To end the stroke of a cross slide at both ends, a block on the slide runs between two fixed rubber buffers. Take the slide's top face as datum: the buffers, 30 mm in diameter, have their axes 35 mm above it, and the fixed frame is 65 mm above it. The buffers' faces are 340 mm apart and the slide must travel 300 mm between them. The slide is a 15 mm aluminium plate. If the motor keeps driving, it presses the block against a buffer with 4 kN. The yearly need is 20 blocks, used in a workshop.

The stroke sets one size: 340 − 300 = 40 mm along the travel. Both end faces work, so a plain sawn block of S235 is enough.

It is 45 mm high. That meets the buffer from 20 to 45 mm, 25 of its 30 mm, and leaves 20 mm below the frame. The 60 mm width covers the buffer fully and gives room for two screws side by side.

Two 9 mm holes run down through the block, 36 mm apart and midway along it, so it resists equally in both directions. The 4 kN at 35 mm height tips it with 140 N m. Over the 20 mm from screws to edge that pulls 7 kN, or 3.5 kN per M8 screw: 96 MPa on 36.6 mm². The screws use the full 15 mm of the slide plate for thread.

The part in build123d (millimetres):

```python
"""Stop dog."""

from types import SimpleNamespace as Sizes
from build123d import *

RIGHT = (1, 0, 0)
LEFT = (-1, 0, 0)
BACK = (0, 1, 0)
FRONT = (0, -1, 0)
UP = (0, 0, 1)


def grid(us, vs):
    return [(u, v) for u in us for v in vs]


def both(*values):
    return [side * v for v in values for side in (-1, 1)]


PITCH = {3: 0.5, 4: 0.7, 5: 0.8, 6: 1, 8: 1.25, 10: 1.5, 12: 1.75, 16: 2}  # ISO 261 coarse
CLEAR = {3: 3.4, 4: 4.5, 5: 5.5, 6: 6.6, 8: 9, 10: 11, 12: 13.5}  # ISO 273 medium
STOP = Sizes(w=60, l=40, h=45, feet=grid(both(18), [20]), high=30)  # stop block
FLOOR = (Align.CENTER, Align.CENTER, Align.MIN)
CUT = Mode.SUBTRACT


def at(x, y, z, up=UP, along=None):
    """A place whose z axis points up and whose x axis points along."""
    return Location(Plane((x, y, z), x_dir=along or (BACK if up in (LEFT, RIGHT) else RIGHT), z_dir=up))


def rectangle(x0, x1, y0, y1, radius=0, z=0):
    with BuildSketch(Plane.XY.offset(z)) as sketch:
        with Locations(((x0 + x1) / 2, (y0 + y1) / 2)):
            Rectangle(x1 - x0, y1 - y0)
        if radius:
            fillet(sketch.vertices(), radius)
    return sketch.sketch


def pad(x0, x1, y0, y1, z0, z1, radius=0, mode=Mode.ADD):
    extrude(rectangle(x0, x1, y0, y1, radius, z0), amount=z1 - z0, mode=mode)


def boss(d, z0, z1, points=((0, 0),), face=Location(), mode=Mode.ADD):
    with Locations(*[face * Pos(u, v, z0) for u, v in points]):
        Cylinder(d / 2, z1 - z0, align=FLOOR, mode=mode)


def holes(d, points, depth, face=None):
    """Holes from a face inward; without a face, through a plate of that depth which lies on z = 0."""
    boss(d, -depth, 0, points, Pos(0, 0, depth) if face is None else face, CUT)


def tapped(d, points, depth, face, pitch=None):
    """Blind tapped holes: the thread, three pitches of core hole, and the drill's point."""
    pitch = pitch or PITCH[d]
    core, bottom = round(d - pitch + 0.01, 1), depth + 3 * pitch
    holes(d, points, depth, face)
    holes(core, points, bottom, face)
    with Locations(*[face * Pos(u, v, -bottom) * Rot(180, 0, 0) for u, v in points]):
        Cone(core / 2, 0, 0.3 * core, align=FLOOR, mode=CUT)


stop = STOP
buffer = None

with BuildPart() as block:
    pad(*both(stop.w / 2), 0, stop.l, 0, stop.h)
    if stop.feet:
        holes(CLEAR[8], stop.feet, stop.h)
    if buffer:
        tapped(buffer.stud, [(0, stop.high)], 1.5 * buffer.stud, at(0, 0, 0, FRONT))

result = block.part
```
